One cabinet door on a driverless carrier also holds its operator panel. It closes an opening of 745 x 318 mm in an end wall; measure from the opening's middle. Two hinges turn about a line 371 to the right, centred 115 below and 102 above, each with two M5 screws 30 apart on a line 15 inside the hinge line. A lock with a 22 mm neck sits 327.5 to the left and 5 up. A sunken panel 446 wide and 220 high is welded in behind, its lower edge 117 below the middle. Two rating plates, with M3 screws on 92 x 60 mm, go to its right. Sealing foam lies 16.5 behind the wall's face and should be squeezed by 1.5. Rain and hands reach the door; 20 a year.

Squeezing the foam sets the depth: 16.5 + 1.5 = 18 mm, so the door is a shallow pan whose four folded edges press on the seal. Folding also stiffens a sheet that loses much of its middle to the panel's opening.

It is laser cut from 3 mm S235 and bent. At 739 x 312 it leaves 3 mm all round. The folds stop 7 mm short of each corner, so all four can be bent from one flat blank. That alone leaves every corner open, with 5.7 mm between the folds' ends, and rain runs through there past the seal. So a quarter of 14 x 3 mm steel tube is welded in at each, tight over the full 18 mm depth and across the front, and ground flush with the folds.

The 446 x 220 opening sits almost central. That leaves a strip on the left for the lock's 22.3 mm hole and one on the right for the rating plates and hinges. The plates' M3 holes are tapped straight into the sheet, six threads deep; the hinges get 5.5 mm clearance holes. The opening's front edge is broken by 0.5 mm, because fingers pass it at every use. The back edges of folds and corners are broken by 0.5 mm too, inside and out: a hand grips them to swing the open door, and laser cutting leaves them sharp. That leaves 2 mm of flat to press on the foam.

CAD program (CadQuery, mm):

```python
"""Control door."""

import cadquery as cq

EDGE_BREAK = 0.5  # a dressed plate has this chamfer on the cut edges that a hand meets
DOOR_IN, DOOR_OUT, DOOR_Z, DOOR_H = 247, 992, 305, 318  # the openings in the end wall
DOOR_GAP = 3
DOOR_T = 3
DOOR_DEPTH = 18
DOOR_X = (DOOR_IN + DOOR_OUT) / 2
HINGE_X = DOOR_OUT - DOOR_GAP / 2
HINGE_Z = (190, 407)
HINGE_SCREW = 15
LOCK_X = 292
LOCK_Z = 310
RECESS_X = 620
RECESS_W = 446
RECESS_Z = 188
RECESS_H = 220
PANEL_HOLE = 22.3
PLATE_AT = [(913, 196), (913, 269)]
PLATE_SCREW = (46, 30)
CLEAR = {3: 3.4, 4: 4.5, 5: 5.5, 6: 6.6, 8: 9, 10: 11, 12: 13.5, 16: 17.5, 20: 22}


def sides(v):
    return (-v, v)


def corners(x, y, about=(0, 0)):
    return [(about[0] + i, about[1] + j) for i in sides(x) for j in sides(y)]


def block(w, h, z0, z1, r, bend):
    """An upright box with corner radius r and a rounded top edge."""
    return (
        cq.Workplane("XY", origin=(0, 0, z0))
        .rect(w, h)
        .extrude(z1 - z0)
        .edges("|Z")
        .fillet(r)
        .faces(">Z")
        .edges()
        .fillet(bend)
    )


def hinge_screws(x):
    return [(x, z + up) for z in HINGE_Z for up in sides(HINGE_SCREW)]


def on_door(spots):
    """Places on the end wall, measured from the middle of the door."""
    return [(x - DOOR_X, z - DOOR_Z) for x, z in spots]


def door_pan():
    """A shallow pan with four folded edges, and a rounded piece welded in at each corner."""
    w, h, bend = DOOR_OUT - DOOR_IN - 2 * DOOR_GAP, DOOR_H - 2 * DOOR_GAP, 2 * DOOR_T
    back, corner = DOOR_T - DOOR_DEPTH, bend + 1  # the folds stop where the corner pieces' radius starts
    outside = block(w, h, back, DOOR_T, corner, bend)
    inside = block(w - 2 * DOOR_T, h - 2 * DOOR_T, back, 0, corner - DOOR_T, DOOR_T)
    return outside.cut(inside)


top = cq.Workplane("XY", origin=(0, 0, DOOR_T))
recess_x, recess_y = on_door([(RECESS_X, RECESS_Z + RECESS_H / 2)])[0]
recess_edges = cq.selectors.BoxSelector(
    (recess_x - RECESS_W / 2 - 1, recess_y - RECESS_H / 2 - 1, DOOR_T - 1),
    (recess_x + RECESS_W / 2 + 1, recess_y + RECESS_H / 2 + 1, DOOR_T + 1),
)

door = (
    door_pan()
    .copyWorkplane(top)
    .pushPoints([(recess_x, recess_y)])
    .rect(RECESS_W, RECESS_H)
    .cutBlind(-DOOR_T)
)

# the back edges, and the panel's opening
door = door.faces("<Z").edges().chamfer(EDGE_BREAK)
door = door.faces(">Z").edges(recess_edges).chamfer(EDGE_BREAK)

# the lock, the hinges and the plates
door = (
    door.copyWorkplane(top)
    .pushPoints(on_door([(LOCK_X, LOCK_Z)]))
    .hole(PANEL_HOLE, DOOR_T)
    .copyWorkplane(top)
    .pushPoints(on_door(hinge_screws(HINGE_X - HINGE_SCREW)))
    .hole(CLEAR[5], DOOR_T)
    .copyWorkplane(top)
    .pushPoints(on_door([p for at in PLATE_AT for p in corners(*PLATE_SCREW, at)]))
    .hole(3, DOOR_T)
)

result = door
```
